- Back half of the head on a busbar length. The next length's sleeve, 151 × 59 mm inside, comes down over it and must find it from 5 mm off, before the blades, whose tips stand 63 mm high.
- Heights count from the casing's upper end. The casing is 144.8 mm wide inside; its back wall lies 26.4 mm behind the bars' mid-plane.
- Gutters fill the casing's rear corners from 62.5 mm off centre. A seaming roll, 50 × 4 mm, runs in them until its axis is 5 mm past the end.
- The head's front half laps inside at mid-depth, with 3 mm rivets at 14 and 48 mm.
- On a sleeve turned round, M6 bolts descend behind, 52 mm off centre, to 13 mm high at home. They must stop 26 mm short or sooner, under 300 N.
- Insulator lugs, 8 × 2 mm: 54 mm off centre, 11 mm down.
- Earth-strip rivets, 3 mm: 27 mm left, at 7 and 16 mm.
- Earth springs press on both sides.
- 12,000 a year.

This piece has to guide the sleeve, refuse a reversed one and conduct to earth. I stamp it from 1.5 mm galvanised steel in a progressive die and leave it bare where the earth springs press.

Its sides and two rear posts rise to 79 mm, 16 mm above the blade tips, so steel meets steel first. The last 14 mm leans in at 8°, about 2 mm. With the gap of 3.1 mm to the sleeve, that catches 5 mm of offset. The corners are slit there, because the sides and posts lean in different directions.

Between the posts the wall is only 22 mm high, but a cheek on each side rises to 46 mm. A reversed sleeve's bolt would have its underside at 10 mm when home, so it stops 36 mm short, 10 mm before the blades could touch.

Notches clear the casing's gutters and run on 20 mm past its end. The roll reaches about 18 mm there, so it can close the whole seam.

The model, in CadQuery:

```python
"""Head spigot back. Back wall of the head, whose two cheeks bar a length that is turned round, and the back part of both tongues."""

from math import cos, radians, sin, tan
import cadquery as cq

WIDTH, DEPTH = 146, 54
POLE_PITCH = 27
SIDES = (-1, 1)
WALL = 2
PLAY = 0.2
SMALL_R = 1
CASING_T = 0.6
FACE_Y = DEPTH / 2
INSIDE_X, INSIDE_Y = WIDTH / 2 - CASING_T, FACE_Y - CASING_T
GUTTER_X = 66
SPIGOT_T, SPIGOT_R, SPIGOT_IN = 1.5, 1.5, 18
SPIGOT_OUT = 22
SPIGOT_X, SPIGOT_Y = INSIDE_X - SPIGOT_T / 2, INSIDE_Y - SPIGOT_T / 2
TONGUE_H = 79
POST_W = 10
TIP_H, TIP_ANGLE, TIP_SLIT = 14, 8, 4  # the tongues' corners are slit, so that sides and posts all lean in
TIP_X, TIP_Y = INSIDE_X - TIP_SLIT, INSIDE_Y - TIP_SLIT
KEY_X, KEY_H = 45, 46  # cheeks of the back wall: turned round, a length meets them with its bolts 36 short of home
RELIEF_X, RELIEF_Y = 61.5, 20.2  # notches that pass the gutters and stop on their ends
RUN_OUT = 20  # the notches go on so far past the casing's end, so that the seaming roll runs right off each hem
LAP = 10
LAP_TO = 63
LAP_RIVET_OUT = (14, 48)
CORNER_R = 1.5
NOTCH_R = 3
LUG_X, LUG_W = 54, 8  # the end insulator's lugs
COLLAR_LIP = 2
PE_X = -POLE_PITCH
RIVET_HOLE = 3.1
RIVET_OUT = (7, 16)
END_H = 14


def both_sides(points):
    """The right half of an outline, followed by its left half."""
    return [*points, *[(-x, y) for x, y in reversed(points)]]


def spigot_holes():
    """Slots for the end insulator's lugs, and holes for the earth rivets."""
    slots = (
        cq.Workplane("XZ")
        .pushPoints([(s * LUG_X, COLLAR_LIP - END_H + WALL / 2) for s in SIDES])
        .rect(LUG_W + 2 * PLAY, WALL + 2 * PLAY)
        .extrude(DEPTH, both=True)
    )
    rivets = (
        cq.Workplane("XZ")
        .pushPoints([(PE_X, z) for z in RIVET_OUT])
        .circle(RIVET_HOLE / 2)
        .extrude(DEPTH, both=True)
    )
    return slots.union(rivets)


def corner_notches(x, y, floor, mouth):
    """Take both bends out of a spigot between two heights, from x on its wall to y on its sides."""
    wall = (
        cq.Workplane("XZ", origin=(0, y + SMALL_R, 0))
        .polyline([(x, floor), (WIDTH, floor), (WIDTH, mouth), (x, mouth)])
        .close()
        .extrude(-DEPTH)
        .edges("|Y")
        .fillet(SMALL_R)
    )
    side = (
        cq.Workplane("YZ", origin=(x + SMALL_R, 0, 0))
        .polyline([(y, floor), (DEPTH, floor), (DEPTH, mouth), (y, mouth)])
        .close()
        .extrude(DEPTH)
        .edges("|X")
        .fillet(SMALL_R)
    )
    return wall.union(side).mirror("YZ", union=True)


def tongue_tip(plane, middle, length):
    """One tip, drawn with the sheet's middle at that distance out; it leans in to find the sleeve."""
    angle = radians(TIP_ANGLE)
    bend_r = SPIGOT_R + SPIGOT_T / 2
    inner, outer = SPIGOT_R, SPIGOT_R + SPIGOT_T
    centre = middle - bend_r
    level = TONGUE_H - TIP_H - bend_r * tan(angle / 2)

    def bend_end(r):
        return centre + r * cos(angle), level + r * sin(angle)

    def tip_end(r):
        return (
            middle - TIP_H * tan(angle) + (r - bend_r) * cos(angle),
            TONGUE_H + (r - bend_r) * sin(angle),
        )

    return (
        plane.moveTo(centre + inner, LAP_TO + SMALL_R)
        .lineTo(centre + inner, level)
        .tangentArcPoint(bend_end(inner), relative=False)
        .lineTo(*tip_end(inner))
        .lineTo(*tip_end(outer))
        .lineTo(*bend_end(outer))
        .tangentArcPoint((centre + outer, level), relative=False)
        .lineTo(centre + outer, LAP_TO + SMALL_R)
        .close()
        .extrude(length)
        .edges()
        .filter(lambda e: e.Center().z > TONGUE_H - SPIGOT_T and abs(e.Length() - SPIGOT_T) < 0.01)
        .fillet(CORNER_R)
    )


def tongue_tips(edge, post):
    """The tips of both sides, from that edge on, and of both posts."""
    side_tip = tongue_tip(cq.Workplane("XZ", origin=(0, edge, 0)), SPIGOT_X, edge - TIP_Y)
    post_tip = tongue_tip(cq.Workplane("YZ", origin=(post, 0, 0)), SPIGOT_Y, TIP_X - post)
    return side_tip.union(post_tip).mirror("YZ", union=True)


top, post = TONGUE_H + LAP, INSIDE_X - POST_W

spigot = (
    cq.Workplane("XY", origin=(0, -LAP / 2, -SPIGOT_IN))
    .box(2 * INSIDE_X, INSIDE_Y + LAP / 2, SPIGOT_IN + LAP_TO + SMALL_R, centered=(True, False, False))
    .edges("|Z and >Y")
    .fillet(SPIGOT_R + SPIGOT_T)
    .faces("<Y or <Z or >Z")
    .shell(-SPIGOT_T)
)

cut = [(post, top), (post, KEY_H), (KEY_X, KEY_H), (KEY_X, SPIGOT_OUT)]
opening = (
    cq.Workplane("XZ")
    .polyline(both_sides(cut))
    .close()
    .extrude(-DEPTH)
    .edges("|Y")
    .fillet(NOTCH_R)
)
lap_holes = (
    cq.Workplane("YZ")
    .pushPoints([(0, z) for z in LAP_RIVET_OUT])
    .circle(RIVET_HOLE / 2)
    .extrude(WIDTH, both=True)
)

spigot = (
    spigot.cut(opening)
    .cut(spigot_holes())
    .cut(lap_holes)
    # A back spigot's corners are open for the gutters, and beyond them for the seaming roll
    .cut(corner_notches(RELIEF_X, RELIEF_Y, 0, -2 * SPIGOT_IN))
    .cut(corner_notches(GUTTER_X, RELIEF_Y, RUN_OUT, -2 * SPIGOT_IN))
    .cut(corner_notches(TIP_X, TIP_Y, LAP_TO, top))
    .union(tongue_tips(-LAP / 2, post))
)

result = spigot
```
